The rear opening of a rover's body needs a removable lid that also serves as a shelf for 5 kg of test equipment, set down anywhere. Counting y backward from the seam with the next lid, side flanges with their inner edges at x ±184 mm run the whole length, a rear flange begins at y = 180, and the body ends at y = 216 and at x ±220; the seam itself has no support between the side flanges, though there is 25 mm of free depth below it. M4 threads stand in the side flanges at x ±192, y 20 and 172. It must lift off for access to the electronics and keep out most of the falling sand. Quantity: one.

The free edge at the seam decides the shape. With 50 N at its middle, a span of 368 mm sees 4.6 N m. Even if its full width worked as a beam, a flat 1.2 mm sheet would sag about 25 mm.

So I fold the front edge down. The fold is 12.8 mm deep, and even taken alone it has 33 mm³ of section, which makes 139 MPa against about 190 for 5052-H32. The sheet beside it helps further. The folded lip is 360 mm long, so it drops between the side flanges with 4 mm to spare at each end.

The rest is plain: laser cut, 404 mm wide, 197.5 mm from front to back, with 4.5 mm holes for four screws, then powder coated. It stops 18 mm short of the body's sides and back, and still rests on the flanges along those three sides. With the screws out it lifts clear of the opening and slides away to the side.

The model, in build123d:

```python
"""Rear lid, drawn upside down: z = 0 is its top face, and y = 0, where the bend begins, lies 3.31 mm behind the seam.
The constants for places along y count backward from a zero 116 mm ahead of the seam."""

from build123d import *

CLEAR = {3: 3.4, 4: 4.5, 5: 5.5, 6: 6.6}  # clearance holes
BODY_X = 220
BODY_REAR = 332
SHEET = 1.52
BEND_R = 1.6
LID_T, LID_INSET, LID_SCREW_X, LID_SCREW_Y = 1.21, 18, 192, (-274, 60, 104, 136, 288)
REAR_SEAM_Y, LID_FLANGE = 116, (360, 10)  # the seam with the next lid; length and height of the flat part of the folded front edge


def folded(web, flange, t=SHEET, r=BEND_R):
    span = flange.bounding_box()
    with BuildPart() as sheet:
        extrude(web, t, dir=(0, 0, 1))
        with BuildSketch(Plane.YZ.offset(span.min.X)):
            with Locations((0, t + r)):
                Circle(t + r)
                Circle(r, mode=Mode.SUBTRACT)
                Rectangle(t + r, t + r, align=(Align.MIN, Align.MAX), mode=Mode.INTERSECT)
        extrude(amount=span.size.X)
        extrude(Plane.XZ.offset(-r - t).shift_origin((0, r + t, r + t)) * flange, t, dir=(0, -1, 0))
    return sheet.part


def holes(places, d):
    """Round holes, to be taken from a flat."""
    with BuildSketch() as sketch:
        with Locations(*places):
            Circle(d / 2)
    return sketch.sketch


REAR_LID_Y = REAR_SEAM_Y + 0.5 + LID_T + BEND_R  # where its bend begins


def rear_lid_flats():
    """Web and flange; +y points forward and +z down."""
    with BuildSketch() as web:
        Rectangle(2 * (BODY_X - LID_INSET), BODY_REAR - LID_INSET - REAR_LID_Y, align=(Align.CENTER, Align.MAX))
        fillet(web.vertices(), 3)
        add(holes([(s * LID_SCREW_X, REAR_LID_Y - y) for s in (1, -1) for y in LID_SCREW_Y if y > REAR_SEAM_Y], CLEAR[4]), mode=Mode.SUBTRACT)
    with BuildSketch() as flange:
        Rectangle(*LID_FLANGE, align=(Align.CENTER, Align.MIN))
        fillet(flange.vertices().group_by(Axis.Y)[-1], 3)
    return web.sketch, flange.sketch


result = folded(*rear_lid_flats(), LID_T)
```
